Long drill rods are laid in a fork at the top of a drilling mast while the driller screws them on. This part is the rest at the bottom of the fork. It spans the 140 mm between the inner faces of two upright 10 mm arms, each with one 17.5 mm hole for an M16 bolt, and should hold the arms apart as well. The arms start to spread outward 70 mm above the holes. Rods are 114 mm across and steel, with shouldered joints; they get dragged over the rest lengthways and dropped on it, say 5 kN. It stands in the weather, and 20 are made a year.

Rods come in lengthways, so the rest must have no edge for a joint's shoulder to catch on. A thick round bar lying across does that: at 90 mm diameter it gives the rod a gentle ramp from either side. Its top lies 45 mm above the bolts, so the rod comes to rest 25 mm below where the arms start to spread.

Strength is no issue. Dropped on the middle, 5 kN makes 175 Nm, about 2.5 MPa in a solid bar. A tube would be lighter than the 7 kg, but it would need end plugs for the threads, and for 20 pieces that costs more than the steel. So it is plain S235 bar, turned to 140 mm length with 2 mm chamfers.

Each end face has an M16 thread 30 mm deep on the axis. The flat ends pull up against the arms and set their distance. Paint will wear off on top, which does no harm.

The model, in CadQuery:

```python
"""Fork saddle, stood on end: z runs along the bar's axis, from one arm's inner face to the other's."""

import cadquery as cq

PITCH = {3: 0.5, 4: 0.7, 6: 1, 8: 1.25, 10: 1.5, 12: 1.75, 16: 2, 20: 2.5, 24: 3}  # ISO metric coarse
JIB_HALF = 70


def blind_taps(part, d, depth, face):
    """Blind threads, with the core hole three pitches deeper."""
    core = round(d - PITCH[d], 1)
    return part.faces(face).workplane().cboreHole(core, d, depth, depth + 3 * PITCH[d])


r = 45
part = cq.Workplane("XY").circle(r).extrude(2 * JIB_HALF).faces("<Z or >Z").edges().chamfer(2)
for face in ("<Z", ">Z"):
    part = blind_taps(part, 16, 30, face)

result = part
```
